Needed: 60,000 a year of the seal between an espresso machine's brew group and its filter basket, at 9 bar and about 95 °C, with coffee oils. It sits in a downward-facing ring groove that runs from 29 to 35.3 mm radius at its floor; the outer wall widens to 35.5 mm and is 5.5 mm deep, the inner wall is 10.5 mm deep. When the portafilter is locked, the basket's flat rim, from 31.2 to 33.7 mm radius, stands 7.0 mm below the groove's floor; it arrives there on a screw path of 14.4 mm a turn, and the seal must stay in the group when the basket leaves and still be replaceable.

Silicone stands the heat and the coffee oils, and a plain ring suits compression moulding.

The ring is 7.8 mm high, so the rim squeezes it by 0.8 mm, or 10%. On the screw path, that squeeze takes the last 0.8 / 14.4 × 360 = 20° of the turn.

Rubber changes shape but not volume, so it needs somewhere to go. The bore has a radius of 30.7 mm, which leaves about 1.7 mm to the groove's inner wall. Squeezed, the ring fills about 85% of its room. Water under pressure in that gap also pushes the ring outward against the groove.

Its outside is 35.65 mm in radius at the top, 0.35 mm more than the groove's floor. That grip holds it in place without glue, and it can still be prised out. Three of the corners are rounded by 0.5 to 0.8 mm.

CAD program (FreeCAD, mm):

```python
"""Group gasket. It grips the groove's outer wall; squeezed by a tenth, it fills 85% of its room.

z = 0 lies 1.5 below the groove's floor. RIM_Z is the portafilter's rim, on which the basket's rim, BASKET_T thick, lies.
"""

import FreeCAD as App
import Part
from FreeCAD import Vector

SQUEEZE = 0.8
RIM_Z = -6
GROOVE_Z = 1.5
BASKET_T = 0.5


def circles(shape, radius, z):
    return [
        e
        for e in shape.Edges
        if isinstance(e.Curve, Part.Circle)
        and abs(e.Curve.Radius - radius) < 1e-4
        and abs(e.Curve.Center.z - z) < 1e-4
    ]


low = RIM_Z + BASKET_T - SQUEEZE
profile = Part.makePolygon([
    Vector(30.7, 0, GROOVE_Z),
    Vector(35.65, 0, GROOVE_Z),
    Vector(35.5, 0, low),
    Vector(30.7, 0, low),
    Vector(30.7, 0, GROOVE_Z),
])
gasket = Part.Face(profile).revolve(Vector(0, 0, 0), Vector(0, 0, 1), 360)
gasket = gasket.makeFillet(0.5, circles(gasket, 35.65, GROOVE_Z))
gasket = gasket.makeFillet(0.8, circles(gasket, 35.5, low))
gasket = gasket.makeFillet(0.5, circles(gasket, 30.7, low))

result = gasket
Part.show(result)
```
